Each side of a small tracked robot needs a bar that joins the frame to a motor at one end and an idler wheel at the other; one design serves both sides, 10,000 a year. From the bar's middle, on the line of the axles, the frame has M4 threads at ±8 mm, the motor's bracket has M4 threads at −72 and −40 mm with the motor's axis at −56 mm (a 7 mm boss stands 0.5 mm past the mounting face, round a 4 mm shaft), and the idler's fixed M4 axle must be settable anywhere from +46.5 to +58 mm. The track pulls the idler with up to 27 N, toward the middle and 25° upward, 23.2 mm outside the mounting face; the turning motor hub starts 4.7 mm outside that face, and pupils expect M4 holes on an 8 mm grid along the whole bar.

A flat bar of aluminium 6063-T6, sawn from extrusion, milled and anodised, does all of this without a fold. It is 4 mm thick, which leaves 0.7 mm to the turning hub, 10 mm wide and 152 mm long. Of its nineteen places at 8 mm pitch, sixteen are 4.2 mm holes; the motor's bore and the idler's slot take up the other three.

The idler's pull bends the bar across its thickness. Taken wholly along the bar, 27 N × 21.2 mm from mid-thickness is 0.57 N m. At the axle slot, 4.3 mm wide, the section left is 5.7 × 4² / 6 = 15 mm³, so the bending stress is about 38 MPa, low enough to leave room for the twist from the upward part of the pull.

A 7.4 mm bore at −56 clears the motor's boss. It leaves only 1.3 mm of metal on each side, but the motor's bracket bridges that place between its two screws. The bar is the same turned end for end, which puts the motors at opposite corners. All grid holes are chamfered 0.4 mm, so that screws start easily.

The model, in CadQuery:

```python
"""Side beam."""

import cadquery as cq

GRID = 8
HOLE = 4.2
FLAT_T, FLAT_W, FLAT_END, FLAT_R, HOLE_CHAMFER = 4, 10, 4, 4, 0.4
SIDE_HOLES = 19
AXLE_SLOT_W, TAKE_UP = 4.3, (-9.5, 2)  # the lower idler slides from here to there about its hole, which takes up a whole link of track
MOTOR_BOSS_HOLE = 7.4
WHEELBASE = 14 * GRID


def flat_length(holes):
    return (holes - 1) * GRID + 2 * FLAT_END


def flat_beam(holes):
    """A bar along x with a row of chamfered holes, from z = 0 up."""
    return (
        cq.Workplane("XY")
        .box(flat_length(holes), FLAT_W, FLAT_T, centered=(True, True, False))
        .edges("|Z")
        .fillet(FLAT_R)
        .faces(">Z")
        .workplane(origin=(0, 0, FLAT_T))
        .rarray(GRID, GRID, holes, 1)
        .hole(HOLE)
        .edges("%CIRCLE")
        .filter(lambda e: e.IsClosed())
        .chamfer(HOLE_CHAMFER)
    )


# a bore for the motor's boss and a slot for the idler's axle
boss_bore = cq.Workplane("XY").center(-WHEELBASE / 2, 0).circle(MOTOR_BOSS_HOLE / 2).extrude(FLAT_T)
axle_slot = (
    cq.Workplane("XY")
    .center(WHEELBASE / 2 + sum(TAKE_UP) / 2, 0)
    .slot2D(TAKE_UP[1] - TAKE_UP[0] + AXLE_SLOT_W, AXLE_SLOT_W)
    .extrude(FLAT_T)
)

result = flat_beam(SIDE_HOLES).cut(boss_bore).cut(axle_slot)
```
